A robot's forearm carries its hoses and valves on one tray, which is yours to design. Datum: the forearm's top, above the elbow axis; x forward, y to the left.

Seats: two machined pads with M10 threads at x −60 and 340, y ±28.

Clamps on top, each with two M6 screws 60 apart, with the angle of their line from x: (610, −200) 32°; (620, 264), (620, 104) and (40, 215) 0°; (90, 370) 10°; (−400, 262) 25°. One hangs below at (570, −200), 32°.

Also on top:
- rope retractor at (70, 100): two M6, 104 apart, 105°
- cowl: M6 at x 450 and 630, y 34 and 326
- equipment bracket, 12 kg: M8 at x 0, 130 and 210, y −10

A hose pulls up to 100 N at its clamp. Weight here costs payload. Wood dust; 300 a year.

The fixings are spread over more than a metre but share one plane, so a single flat plate holds them all. Laser cutting follows the odd outline at no extra work; the threads are drilled in a jig, and the plate is powder-coated.

Weight picks the material. In 8 mm 5052-H32 it weighs about 7.4 kg, where steel would come to 22. A window of 250 × 240, between the fixings, saves 1.3 kg; the 7.4 kg is what remains with it cut.

The thickness comes from the threads and from the longest arm. Eight millimetres holds M6 and M8 without nuts. The rear arm reaches 310 back to the clamp at x −400 and is 92 wide at its root. A pull of 100 N there makes 31 N·m and 32 MPa, far below yield. The tip gives by about 4 mm from there, and the plate's twist may add as much again, which a hose clamp can bear.

At the front the plate widens to y −250, so that one conduit clamp can stand on it and another hang beneath.

The part in build123d (millimetres):

```python
"""Dress plate."""

import math
from typing import NamedTuple
from build123d import *

X, Y, Z = Vector(1, 0, 0), Vector(0, 1, 0), Vector(0, 0, 1)
CUT = Mode.SUBTRACT
PITCH = {3: 0.5, 4: 0.7, 5: 0.8, 6: 1, 8: 1.25, 10: 1.5, 12: 1.75, 14: 1.5, 16: 2, 20: 2.5, 22: 1.5, 24: 3, 64: 2}
CLEARANCE = {3: 3.4, 4: 4.5, 5: 5.5, 6: 6.6, 8: 9, 10: 11, 12: 13.5, 16: 17.5, 20: 22}
COUNTERBORE = {4: 8, 5: 10, 6: 11, 8: 15, 10: 18, 12: 20, 16: 26, 20: 36}
DRILL_POINT = 140
STOCK = 4
LEAD_IN = 0.5
PILOT_RAMP = (2, 30)


class Holes(NamedTuple):
    """Like holes that start at points of a face which looks toward out."""
    points: list
    out: Vector
    d: float
    depth: float
    thread: bool = False
    through: bool = True
    sink: tuple = (0, 0)  # counterbore: diameter, depth
    reamed: bool = False


class Seat(NamedTuple):
    """A stepped bore, widest first, as (diameter, depth). A depth of 0 is a faced ring."""
    at: tuple
    out: Vector
    steps: list
    sealed: float = 0  # the diameter that an O-ring enters


class Flat(NamedTuple):
    """A faced pad or a pocket's floor between two opposite corners."""
    a: tuple
    b: tuple
    out: Vector
    height: float = 2 * STOCK


class Slot(NamedTuple):
    """A round-ended slot between the centres a and b."""
    a: tuple
    b: tuple
    out: Vector
    width: float
    depth: float


class Panel(NamedTuple):
    """A flat of a sheet piece: corners (x, y, radius) anticlockwise, flanges {edge: (angle, Panel)}, windows."""
    corners: list
    flanges: dict = {}
    windows: list = []


class Sheet(NamedTuple):
    thickness: float
    panel: Panel
    holes: list = []

    @property
    def radius(self):
        return 1.5 * self.thickness


def facing(at, out):
    """The plane through a point that looks toward out."""
    return Plane(at, x_dir=X if abs(out.X) < 0.01 else Y if abs(out.Y) < 0.01 else Z, z_dir=out)


def on(at, out, turn=0):
    return facing(at, out).location * Rot(0, 0, turn)


def grid(xs, ys, zs):
    return [Vector(x, y, z) for x in xs for y in ys for z in zs]


def both(size, middle=0):
    return [middle - size, middle + size]


def rectangle(x0, x1, y0, y1, r=0):
    return [(x0, y0, r), (x1, y0, r), (x1, y1, r), (x0, y1, r)]


def point(place, *p):
    return (place * Pos(Vector(*p))).position


def way(place, direction):
    return point(place, direction) - place.position


def tapped(points, out, size, depth, through=False):
    return Holes(points, out, size, depth, True, through)


def cleared(points, out, size, depth, sunk=0):
    return Holes(points, out, CLEARANCE[size], depth, sink=(COUNTERBORE[size], sunk) if sunk else (0, 0))


def exits(holes, *places):
    """Where through holes come out, on the piece that carries their piece at these places."""
    return [point(place, p - holes.out * holes.depth) for place in places or [Pos()] for p in holes.points]


CLAMP_FOOT = 10
CLAMP_HOLES = cleared(grid(both(30), [0], [CLAMP_FOOT]), Z, 6, CLAMP_FOOT)
DRESS_TOP = 8
DRESS_PADS = (-60, 340)
DRESS_HOLES = cleared(grid(DRESS_PADS, both(28), [DRESS_TOP]), Z, 10, DRESS_TOP)
DRESS_CLAMPS = {"arm conduit": on((610, -200, DRESS_TOP), Z, 32), "tool conduit": on((570, -200, 0), -Z, -32), "loom": on((40, 215, DRESS_TOP), Z, 180),
                "wrist conduit": on((620, 264, DRESS_TOP), Z, 180), "guide": on((620, 104, DRESS_TOP), Z),
                "loop": on((90, 370, DRESS_TOP), Z, 190), "tail": on((-400, 262, DRESS_TOP), Z, 205)}
RETRACTOR_PLACE = Pos(70, 100, DRESS_TOP) * Rot(0, 0, 15)  # it draws the wrist's conduit back into a loop under the cowl, 350 of reserve
RETRACTOR_HOLES = cleared(grid([0], both(52), [6]), Z, 6, 6)
COWL_HEIGHT = 112
COWL_PLACE = Pos(540, 180, DRESS_TOP + COWL_HEIGHT)
COWL_HOLES = cleared(grid(both(90), both(146), [2 - COWL_HEIGHT]), Z, 6, 2)
WALL_PLACE = on((0, -50, 0), -Y)  # x as the arm's, y up
WALL_SHEET = 6
WALL_FEET = cleared(grid((0, 130, 210), [DRESS_TOP + WALL_SHEET], [-40]), Y, 8, WALL_SHEET)
DRESS_PLATE = Sheet(DRESS_TOP, Panel([(-90, -60, 10), (400, -60, 20), (515, -225, 20), (575, -250, 20), (670, -190, 20),
                                      (670, 345, 10), (120, 420, 30), (-455, 290, 20), (-440, 205, 20), (-90, 280, 30)],
                                     windows=[rectangle(130, 380, 60, 300, 30)]),
                    [DRESS_HOLES, tapped(exits(WALL_FEET, WALL_PLACE), Z, 8, DRESS_TOP, True),
                     tapped([Vector(p.X, p.Y, DRESS_TOP) for p in exits(CLAMP_HOLES, *DRESS_CLAMPS.values()) + exits(COWL_HOLES, COWL_PLACE)
                             + exits(RETRACTOR_HOLES, RETRACTOR_PLACE)], Z, 6, DRESS_TOP, True)])


def rounded(corners):
    """A closed outline as (start, middle, end) of each corner's arc; a sharp corner has no middle."""
    flat, arcs = [Vector(c[0], c[1]) for c in corners], []
    for k, corner in enumerate(corners):
        here, r = flat[k], corner[2] if len(corner) > 2 else 0
        if not r:
            arcs.append((here, None, here))
            continue
        back, ahead = (flat[k - 1] - here).normalized(), (flat[(k + 1) % len(flat)] - here).normalized()
        half = math.acos(back.dot(ahead)) / 2
        leg = r / math.tan(half)
        arcs.append((here + back * leg, here + (back + ahead).normalized() * (r / math.sin(half) - r), here + ahead * leg))
    return arcs


def outline(corners):
    arcs, edges = rounded(corners), []
    for (start, middle, end), (following, _, _) in zip(arcs, arcs[1:] + arcs[:1]):
        if middle is not None:
            edges.append(Edge.make_three_point_arc(start, middle, end))
        if (following - end).length > 1e-6:
            edges.append(Edge.make_line(end, following))
    return Face(Wire(edges))


def revolved(profile):
    return Solid.revolve(Plane.XZ * outline(profile), 360, Axis.Z)


def hole_profile(h):
    sink_d, sunk = h.sink
    profile = [(0, 1), (sink_d / 2, 1), (sink_d / 2, -sunk), (h.d / 2, -sunk)] if sunk else [(0, 0), (h.d / 2, 0)]
    if h.through:
        return profile + [(h.d / 2, -h.depth), (0, -h.depth)]
    core, end = (h.d - PITCH[h.d], h.depth + 2 * PITCH[h.d]) if h.thread else (h.d, h.depth)
    tip = end + core / 2 / math.tan(math.radians(DRILL_POINT / 2))
    return profile + [(h.d / 2, -h.depth), (core / 2, -h.depth), (core / 2, -end), (0, -tip)]


def seat_profile(seat, above=40):
    profile, top = [(0, above)], above
    for d, depth in seat.steps:
        deep, angle = PILOT_RAMP if d == seat.sealed else (LEAD_IN, 45)
        profile += [(d / 2, top)] if top == above else [(d / 2 + deep * math.tan(math.radians(angle)), top), (d / 2, top - deep)]
        profile.append((d / 2, top := -depth))
    return profile + [(0, top)]


def cutters(cut):
    """The solids that a faced pad, a seat, a slot or a set of holes takes away."""
    if isinstance(cut, Holes):
        drill = revolved(hole_profile(cut))
        return [on(p, cut.out) * drill for p in cut.points]
    if isinstance(cut, Seat):
        return [on(cut.at, cut.out, 7) * revolved(seat_profile(cut))]
    if isinstance(cut, Flat):
        plane = facing(cut.a, cut.out)
        far = plane.to_local_coords(Vector(cut.b))
        return [Solid.extrude(plane * outline(rectangle(0, far.X, 0, far.Y, 10)), cut.out * cut.height)]
    run, r = Vector(cut.b) - Vector(cut.a), cut.width / 2
    return [Solid.extrude(Plane(cut.a, x_dir=run, z_dir=cut.out) * outline(rectangle(-r, run.length + r, -r, r, r)), cut.out * -cut.depth)]


def machine(*cuts):
    for kind in (Flat, Seat, Slot, Holes):
        if solids := [solid for cut in cuts if isinstance(cut, kind) for solid in cutters(cut)]:
            add(solids, mode=CUT)


def hinge(panel, edge):
    """Place and width of a flange's root: x along the edge, y away from the panel."""
    a, b = (Vector(*panel.corners[k % len(panel.corners)][:2]) for k in (edge, edge + 1))
    return Plane(b, x_dir=a - b, z_dir=Z).location, (a - b).length


def fold(sheet, panel=None, place=Pos()):
    """A sheet piece: each flat, its bends, and last the holes."""
    flat, t = panel or sheet.panel, sheet.thickness
    face = Face(outline(flat.corners).outer_wire(), [outline(w).outer_wire() for w in flat.windows])
    extrude(place * face, t, dir=way(place, Z))
    for edge, (angle, flange) in flat.flanges.items():
        root, width = hinge(flat, edge)
        centre = t + sheet.radius if angle > 0 else -sheet.radius
        add(place * root * Solid.revolve(Plane.XZ * outline(rectangle(0, width, 0, t)), abs(angle), Axis(Z * centre, X * angle)))
        fold(sheet, flange, place * root * Pos(0, 0, centre) * Rot(angle, 0, 0) * Pos(0, 0, -centre))
    if panel is None:
        machine(*sheet.holes)


sheet = DRESS_PLATE

with BuildPart() as part:
    fold(sheet)

result = part.part
```
